- One of nine equal blades in a 355 mm centrifugal wheel that blows freely into a plenum, without a scroll.
- Duty of the wheel: 730 m³/h at 240 Pa and about 1350 rpm; 1500 rpm at most. It turns clockwise, seen from the inlet.
- Datum: wheel axis and the back plate's inner face.
- Back plate: flat aluminium, 2 mm thick; it may be slotted to suit the blade.
- Shroud: aluminium, 1.5 mm thick, 78 mm from the back plate. It is flat from radius 125.5 mm outward, with a 5.1 mm locating hole for each blade at radius 150.2 mm.
- Balancing clips for 2 mm sheet push onto the inner edge.
- Air at 0 to 40 °C, coarsely filtered.
- 5400 a year.

Without a scroll, the wheel itself must make most of the pressure. The blade therefore curves backward, which leaves less speed to be lost in the plenum.

A single radius of 260 mm keeps it a simple part: laser-cut from 2 mm aluminium 5052-H32, then rolled. The alloy welds well to the plate and shroud, and the thickness suits the balancing clips. The blade runs from radius 129 to 175 mm. Its inner edge starts 3 mm outside the shroud's curve, so both long edges can be straight.

Two features place it for welding. A tab about 23 mm long and 2 mm deep fills a slot in the back plate. A peg 4.6 × 2 mm, 5.0 mm across its corners, enters the shroud's 5.1 mm hole and centres the shroud.

At 1500 rpm the blade pulls with 0.036 kg × (157/s)² × 0.15 m = 133 N. Even if all of that bent the sheet, it would see 133 × 78 / 8 / 58 mm³ = 22 MPa.

CAD program (CadQuery, mm):

```python
"""Fan blade. Z is the wheel's axis; z = 0 is the back plate's outer face, so the datum, its inner face, lies at z = 2."""

import cadquery as cq

MEDIUM = 1.5
THICK = 2
BLADE_H = 78
BLADE_R, BLADE_CENTRE, BLADE_ARC, TAB_ARC = 260, 154, (21, 40), (28, 33)
PEG_ARC = (30, 31)


def blade_strip(arc, height):
    """A stretch of a blade's curve, about the wheel's axis."""
    return (
        cq.Workplane("XZ")
        .moveTo(BLADE_R, 0)
        .rect(THICK, height, centered=False)
        .revolve(arc[1] - arc[0], (0, 0), (0, 1))
        .rotate((0, 0, 0), (0, 0, 1), arc[0])
        .translate((-BLADE_CENTRE, 0, 0))
    )


blade = (
    blade_strip(BLADE_ARC, BLADE_H)
    .translate((0, 0, THICK))
    .union(blade_strip(TAB_ARC, THICK))
    .union(blade_strip(PEG_ARC, MEDIUM).translate((0, 0, THICK + BLADE_H)))
)

result = blade
```
